- Front disc of a riveted vacuum impeller: it admits air at the centre and covers the blades.
- Datum: the front face of the impeller's back disc (122 mm across), on the shaft axis; distances run toward the inlet.
- Eight blades of 0.8 mm sheet stand on that face, 8.5 high at radius 24.4 and falling in a straight line to 4.2 at radius 60. Each has four lugs 6 mm long, centred at radii 27.7, 39.0, 49.4 and 57.2 on an arc of radius 48 whose centre is 30 mm off the shaft. Seen from the inlet, the blades run clockwise from the eye to the rim.
- Fixed housing: a 42.8 mm hole in 0.6 mm sheet, lying from 10.9 to 11.5. Leakage back through it must be small, without touching.
- In the middle of the eye, on the shaft: a nut 12.4 mm across in the first stage, a spacer 14 mm across in the second.
- 45 L/s of damp air at least; 23,800 rpm at most.
- Two in each motor, 600,000 a year.

At 23,800 rpm a plain disc of this size carries about 53 MPa at its eye, before the slots raise it locally. Aluminium 5052 yields near 190 MPa, forms easily and is light, so I use 0.6 mm sheet.

The disc is coned by 7 degrees to lie on the blades' sloping edges, and ends flush with the back disc at 122 mm. Its eye is 40 mm across, and round the 14 mm spacer 45 L/s moves at 41 m/s. The metal round the eye is drawn into a lip 2 mm deep and 41.2 mm outside. It passes through the plane of the housing's hole with 0.8 mm of radial gap, which checks the leak. The bend's radius is two sheets.

Blank and cone come first; the eye is drawn as a shallow cup and its floor trimmed off. The 32 lug slots, 1 mm wide, are pierced last so that forming can't distort them.

The model, in FreeCAD:

```python
"""Inlet disc. z = 0 lies 9.6 mm on the inlet side of the back disc's front face, and z runs toward the back disc."""

from math import cos, radians, sin, tan

import FreeCAD as App
import Part
from FreeCAD import Vector

SHEET = 0.6
IMPELLER_D = 122
EYE_D = 40
EYE_LIP, EYE_BEND = 2, 2 * SHEET  # the eye's drawn lip runs in the housing's hole and checks the leak back
BLADES, BLADE_H, BLADE_TAPER = 8, 9, 7  # the inlet disc is coned by this angle, so that the passage narrows toward the rim and limits the motor's load
BLADE = (30, 48, -155, -82, 0.8, (0.1, 0.4, 0.68, 0.91))  # its centre's distance from the shaft, radius, first and last angle, sheet, places of the lugs
LUG_W = 6
LUG_PLAY = 0.2
LIP_OUT = EYE_D / 2 + SHEET


def turn(angle):
    return App.Placement(Vector(0, 0, 0), App.Rotation(Vector(0, 0, 1), angle))


def shift(x):
    return App.Placement(Vector(x, 0, 0), App.Rotation())


def lug_places(curve):
    """Where the lugs of all blades stand, each with x across its blade."""
    centre, r, first, last, _, lugs = curve
    return [
        turn(360 * k / BLADES) * shift(centre) * turn(first + f * (last - first)) * shift(r)
        for k in range(BLADES)
        for f in lugs
    ]


def lug_slots(curve, height):
    *_, sheet, _ = curve
    slot_w = sheet + LUG_PLAY
    x, y = slot_w / 2, LUG_W / 2
    outline = Part.Wire([
        Part.LineSegment(Vector(x, -y, 0), Vector(x, y, 0)).toShape(),
        Part.Arc(Vector(x, y, 0), Vector(0, y + x, 0), Vector(-x, y, 0)).toShape(),
        Part.LineSegment(Vector(-x, y, 0), Vector(-x, -y, 0)).toShape(),
        Part.Arc(Vector(-x, -y, 0), Vector(0, -y - x, 0), Vector(x, -y, 0)).toShape(),
    ])
    slot = Part.Face(outline).extrude(Vector(0, 0, height))
    slots = []
    for place in lug_places(curve):
        placed = slot.copy()
        placed.Placement = place
        slots.append(placed)
    return slots


def cone_rise(r, taper=BLADE_TAPER):
    """How far the inlet disc has closed on the back disc at this radius."""
    return (r - LIP_OUT) * tan(radians(taper))


def bend_point(r, angle):
    """A point of the eye's bend, at this radius and angle about the bend's centre."""
    x = LIP_OUT + EYE_BEND
    z = -EYE_BEND * tan(radians((90 - BLADE_TAPER) / 2))
    return Vector(x + r * cos(radians(angle)), 0, z + r * sin(radians(angle)))


rim = IMPELLER_D / 2
bend_end = 90 + BLADE_TAPER
bend_mid = (180 + bend_end) / 2
outer_bend = EYE_BEND + SHEET

lip_outside = Vector(LIP_OUT, 0, -EYE_LIP)
lip_inside = Vector(EYE_D / 2, 0, -EYE_LIP)
rim_low = Vector(rim, 0, cone_rise(rim))
rim_high = rim_low + Vector(-SHEET * sin(radians(BLADE_TAPER)), 0, SHEET * cos(radians(BLADE_TAPER)))

profile = Part.Wire([
    Part.LineSegment(lip_outside, bend_point(EYE_BEND, 180)).toShape(),
    Part.Arc(bend_point(EYE_BEND, 180), bend_point(EYE_BEND, bend_mid), bend_point(EYE_BEND, bend_end)).toShape(),
    Part.LineSegment(bend_point(EYE_BEND, bend_end), rim_low).toShape(),
    Part.LineSegment(rim_low, rim_high).toShape(),
    Part.LineSegment(rim_high, bend_point(outer_bend, bend_end)).toShape(),
    Part.Arc(bend_point(outer_bend, bend_end), bend_point(outer_bend, bend_mid), bend_point(outer_bend, 180)).toShape(),
    Part.LineSegment(bend_point(outer_bend, 180), lip_inside).toShape(),
    Part.LineSegment(lip_inside, lip_outside).toShape(),
])

disc = Part.Face(profile).revolve(Vector(0, 0, 0), Vector(0, 0, 1), 360)
disc = disc.cut(lug_slots(BLADE, BLADE_H))

result = disc
Part.show(result)
```
